- Two of these posts hold the rear of a small quadcopter's canopy above its frame plate.
- Datum: the plate's top face, on the post's axis.
- Below: an M3 screw comes up through the plate and reaches 5 mm past its top face.
- Above: a metal sleeve in the canopy, with a 7 mm flange, rests at z 30. An M3 screw through it reaches 5 mm below that height.
- Room: a circuit board's corner is 6.8 mm from the axis, and a propeller tip passes at 8.1 mm.
- Load: about 18 N of compression when the aircraft lands upside down.
- Every gram counts. Used outdoors in dry weather.
- 1,200 a year.

The post is a plain 30 mm spacer with a thread at each end, so it is turned from 6061-T6 bar. Steel would weigh nearly three times as much for strength that isn't needed: 18 N on the 12.6 mm² of metal round a thread is 1.4 MPa.

The thread sets the diameter. At 5 mm, 1 mm of wall is left round M3, and the post stays 4.3 mm from the board and 5.6 mm from the blade tips.

Each end is drilled 9 mm deep and threaded for 7 mm. The screws enter 5 mm, so they clamp before they run out of thread, and 12 mm of solid bar remains in the middle. The outer edges have 0.2 mm chamfers.

CAD program (FreeCAD, mm):

```python
"""Standoff."""

import FreeCAD as App
import Part
from FreeCAD import Vector

EDGE = 0.2
POST_D = 5
POST_H = 30
POST_THREAD = 7
POST_DRILLED = 9

standoff = Part.makeCylinder(POST_D / 2, POST_H)
standoff = standoff.makeChamfer(EDGE, [e for e in standoff.Edges if isinstance(e.Curve, Part.Circle)])
for origin, z_dir in (
    (Vector(0, 0, 0), Vector(0, 0, 1)),
    (Vector(0, 0, POST_H), Vector(0, 0, -1)),
):
    standoff = standoff.cut(Part.makeCylinder(1.5, POST_THREAD, origin, z_dir))
    standoff = standoff.cut(Part.makeCylinder(1.25, POST_DRILLED, origin, z_dir))

result = standoff
Part.show(result)
```
